This plate is the frame of a small servo gripper and fixes it to a robot's wrist. Datum: midway between the two gear axes, on the underside; x across, y towards the robot.

- Servo below: a 13 mm collar at (-12.5, 0) must set the gear centre. A gear cover 10 mm wide runs from it to x = 4.5. Both rise 1.3 mm above the underside; the rest of the case is 0.3 mm below it.
- Servo standoffs, M3: (-27.15, ±5) and (22.35, ±5).
- Idler post at (12.5, 0): 4.15 mm spigot, 1.2 mm long, from above; M3 countersunk screw from below, over the servo case.
- Link posts at (±33.5, 7.5): 4.23 mm press seats, entered from below, each loaded sideways by up to 206 N.
- Wrist: M3 threads at (±5, 18.5), in a space 22 mm wide from y = 14.5 to y = 22.5.
- Payload: 2.5 N, 124 mm ahead of the wrist screws.
- 1,000 a year.

The plate must hold a gear centre, three pivots and the robot's screws in true relation, so I mill it from 6061-T6 sheet. Pilot and post holes are cut in one set-up. A second set-up adds the lead-ins and the idler's countersink from below.

The pilot is 13.1 mm, 0.05 mm clear all round the collar. It opens into an 11 mm slot for the gear cover. Pivot holes are 4.2 mm, which gives the link posts 0.03 mm of press.

The plate is 3 mm thick. The idler's countersink takes 1.05 mm of that and leaves 1.95 mm of straight hole for the 1.2 mm spigot. Its screw head lies flush, clear of the servo.

A tab 19.5 mm wide carries the wrist screws and ends 3 mm behind them. In line with their holes, 13.1 mm of width remains. The payload's 0.31 N m gives about 16 MPa there, so the tab needs no rib. Inside corners have a 1.6 mm radius for the cutter.

The model, in build123d:

```python
"""Base plate."""

from math import radians, tan
from build123d import *

MODULE = 1.25
WHEEL_TEETH = 20
PITCH_R = MODULE * WHEEL_TEETH / 2  # each gear axis stands so far from the middle
SPAN_OUT, SPAN_BACK = 21, 7.5  # from each gear axis to the link post on its side
PIVOT_D = 4.2  # reamed, for the link posts' press seats and the idler post's spigot
CLEAR_D = 3.2  # ISO 273 fine, M3
BASE_T = 3
BASE_HALF = 13.5
BASE_FRONT = 26  # half the front edge
BASE_SLANT = 33  # of the two ends
BASE_CORNER = 5.8
TAB_W, TAB_L = 19.5, 8
TAB_CORNER = 1.6  # also inside, for the cutter
TAB_PITCH, TAB_EDGE = 10, 3  # two M3 screws into the robot's wrist bracket
PILOT_FIT = 0.1  # on the diameter, over the servo's collar
WINDOW_W, WINDOW_BLEND = 11, 1  # beside that pilot, for the servo's gear cover
MOUTH = 0.3  # lead-in under the window and the posts' holes
SINK_D = 6.3  # ISO 15065, takes an ISO 7046 M3 head flush
SERVO_L = 40.4
SERVO_AXIS = 10.1
EAR_PITCH_X = 49.5
EAR_PITCH_Y = 10
COLLAR_D = 13
COVER_REACH = 12
SERVO_MID = SERVO_L / 2 - SERVO_AXIS


def nearest(sketch, *points):
    return [sketch.vertices().sort_by_distance((*p, 0))[0] for p in points]


EAR_HOLES = [(SERVO_MID + i * EAR_PITCH_X / 2, j * EAR_PITCH_Y / 2) for i in (-1, 1) for j in (-1, 1)]
STANDOFF_HOLES = [(x - PITCH_R, y) for x, y in EAR_HOLES]
BASE_PIVOTS = [(-PITCH_R - SPAN_OUT, SPAN_BACK), (PITCH_R, 0), (PITCH_R + SPAN_OUT, SPAN_BACK)]
TAB_HOLES = [(i * TAB_PITCH / 2, BASE_HALF + TAB_L - TAB_EDGE) for i in (-1, 1)]

rear = BASE_FRONT + 2 * BASE_HALF * tan(radians(BASE_SLANT))
corners = [(-BASE_FRONT, -BASE_HALF), (BASE_FRONT, -BASE_HALF), (rear, BASE_HALF), (-rear, BASE_HALF)]
with BuildPart() as plate:
    with BuildSketch() as outline:
        Polygon(*corners, align=None)
        fillet(outline.vertices(), BASE_CORNER)
        with Locations((0, BASE_HALF)):
            Rectangle(TAB_W, 2 * TAB_L)
        fillet(nearest(outline, *[(i * TAB_W / 2, BASE_HALF + y) for i in (-1, 1) for y in (0, TAB_L)]), TAB_CORNER)
    extrude(amount=BASE_T)
    with BuildSketch() as window:
        with Locations((-PITCH_R, 0)):
            Circle((COLLAR_D + PILOT_FIT) / 2)
        with Locations((COVER_REACH / 2 - PITCH_R, 0)):
            SlotCenterToCenter(COVER_REACH, WINDOW_W)
        fillet(nearest(window, *[(WINDOW_W / 2 - PITCH_R, i * WINDOW_W / 2) for i in (-1, 1)]), WINDOW_BLEND)
    extrude(amount=BASE_T, mode=Mode.SUBTRACT)
    chamfer(plate.faces().sort_by(Axis.Z)[0].inner_wires()[0].edges(), MOUTH)
    with Locations(*[Location((x, y, 0), (180, 0, 0)) for x, y in BASE_PIVOTS[::2]]):
        CounterSinkHole(PIVOT_D / 2, PIVOT_D / 2 + MOUTH, counter_sink_angle=90)
    with Locations(*TAB_HOLES):
        Hole(CLEAR_D / 2)
    with Locations(*[(x, y, BASE_T) for x, y in STANDOFF_HOLES]):
        CounterSinkHole(CLEAR_D / 2, SINK_D / 2, counter_sink_angle=90)
    with Locations(Location((PITCH_R, 0, 0), (180, 0, 0))):  # the idler screw's head lies flush over the servo
        CounterSinkHole(PIVOT_D / 2, SINK_D / 2, counter_sink_angle=90)

result = plate.part
```
